- Carries torque from a holding brake's friction disc to the shaft, while the disc slides freely along it by some tenths of a millimetre.
- Datum: the hub's front face, against a 44 mm shoulder on the shaft.
- Shaft: 38 mm, with a 10 × 8 × 28 key that stands 3 mm out of it. A circlip sits at 30 mm.
- Disc: moulded phenolic, 5 mm thick at its bore, from 21 to 26 mm. Its bore will be moulded to match the hub.
- The plates on both sides of the disc have 62 mm bores.
- The disc is slid on from the rear, with the rest of the brake round it.
- Torque: up to 107 N m.
- 5,000 a year.

Phenolic is the weak partner, so the torque is spread over many flanks. The hub has 28 involute teeth of module 2. At the 28 mm pitch radius, 107 N m is 3.8 kN, or 136 N a tooth. On a flank about 3.6 mm high and 5 mm long that is some 8 MPa, and still only 15 if half the teeth bear.

The tips are 60 mm across and clear the plates' bores by 1 mm all round. The teeth are cut 0.2 mm thin so that the disc slides. Their rear ends are chamfered by 3 mm, which lets the disc find them; full height is reached at 27 mm, behind the disc.

The hub is 30 mm long and fills the space between shoulder and circlip. It is turned from C45, the keyway is broached, and the teeth are hobbed. Between keyway corner and tooth root 2.6 mm of steel remains. A thin black finish protects it without filling the teeth.

The part in build123d (millimetres):

```python
"""Brake hub."""

import math
from build123d import *

HUB_L = 30
HUB_BORE = 38
HUB_MODULE = 2
HUB_TEETH = 28
HUB_BACKLASH = 0.2
HUB_LEAD_IN = 3
HUB_KEY = (10, 8, 28)


def polar(r, degrees):
    return r * math.cos(math.radians(degrees)), r * math.sin(math.radians(degrees))


def rounded_outline(points):
    """A face from corners (x, y) or (x, y, radius)."""
    with BuildSketch() as outline:
        Polygon(*[p[:2] for p in points], align=None)
        for radius in {p[2] for p in points if len(p) > 2}:
            fillet([v for v in outline.vertices() if any(p[2:] == (radius,) and math.dist(p[:2], (v.X, v.Y)) < 1e-4 for p in points)], radius)
    return outline.sketch


def section(points):
    """Half section of corners (r, z) or (r, z, radius), to be revolved about the axis."""
    with BuildSketch(Plane.XZ) as half:
        add(rounded_outline(points))
    return half.sketch


def teeth_face(root, tip, play):
    """Involute teeth of 20 degrees between two radii, thicker than nominal by play; a tooth lies on +x."""
    pitch = HUB_MODULE * HUB_TEETH / 2
    base = pitch * math.cos(math.radians(20))
    involute = lambda r: math.degrees(math.sqrt(max(r / base, 1) ** 2 - 1) - math.acos(min(base / r, 1)))
    half = lambda r: 90 / HUB_TEETH + math.degrees(play / 2 / pitch) + involute(pitch) - involute(r)
    radii = (root, (root + tip) / 2, tip)
    with BuildSketch() as face:
        with BuildLine():
            for k in range(HUB_TEETH):
                a, b = 360 * k / HUB_TEETH, 360 * (k + 1) / HUB_TEETH
                ThreePointArc([polar(r, a - half(r)) for r in radii])
                ThreePointArc(polar(tip, a - half(tip)), polar(tip, a), polar(tip, a + half(tip)))
                ThreePointArc([polar(r, a + half(r)) for r in radii[::-1]])
                Line(polar(root, a + half(root)), polar(root, b - half(root)))
        make_face()
    return face.sketch


HUB_PITCH_R = HUB_MODULE * HUB_TEETH / 2
HUB_TIP_R, HUB_WAY = HUB_PITCH_R + HUB_MODULE, HUB_BORE / 2 + 3.3

bore = HUB_BORE / 2
with BuildPart() as hub:
    extrude(teeth_face(HUB_PITCH_R - 1.25 * HUB_MODULE, HUB_TIP_R, -HUB_BACKLASH), amount=HUB_L)
    revolve(section([(HUB_TIP_R - HUB_LEAD_IN, HUB_L), (HUB_TIP_R + 1, HUB_L - HUB_LEAD_IN - 1), (HUB_TIP_R + 1, HUB_L)]), Axis.Z, mode=Mode.SUBTRACT)
    revolve(section([(0, 0), (bore + 1, 0), (bore, 1), (bore, HUB_L), (0, HUB_L)]), Axis.Z, mode=Mode.SUBTRACT)
    Box(HUB_WAY, HUB_KEY[0], HUB_L, align=(Align.MIN, Align.CENTER, Align.MIN), mode=Mode.SUBTRACT)

result = hub.part
```
